Two steel ducts carry smoke rearward from a laser cutting table. Each needs its front end closed for good.

- The duct is a rectangular tube, 100 x 200 mm outside, with a 6 mm wall and corners of radius 12 outside. Its end is sawn square.
- Suction inside: up to 3 kPa.
- The joint must be airtight all round and made from outside, and nothing may stand out past the duct's sides, where other parts lie against it.
- Warm, dusty air; painted together with the frame.
- 400 a year.

A flat plate on the sawn end is enough. It is laser-cut from 3 mm S235, the same steel as the duct, so it welds and paints with the frame.

The plate is 96 x 196 mm, 2 mm smaller than the duct on every side. That step gives the fillet weld a ledge and keeps the bead within the duct's outline. Corners of radius 8 keep a ledge of about 1.2 mm where the tube is rounded. The plate still covers the 88 x 188 mm bore by 4 mm all round.

Suction hardly loads it: 0.5 x 0.003 x 88² / 3² is about 1.3 MPa.

CAD program (CadQuery, mm):

```python
"""Duct cap."""

import cadquery as cq

DUCT_W = 100
DUCT_H = 200
DUCT_CAP = 3

result = (
    cq.Workplane("XZ")
    .rect(DUCT_W - 4, DUCT_H - 4)
    .extrude(-DUCT_CAP)
    .edges("|Y")
    .fillet(8)
)
```
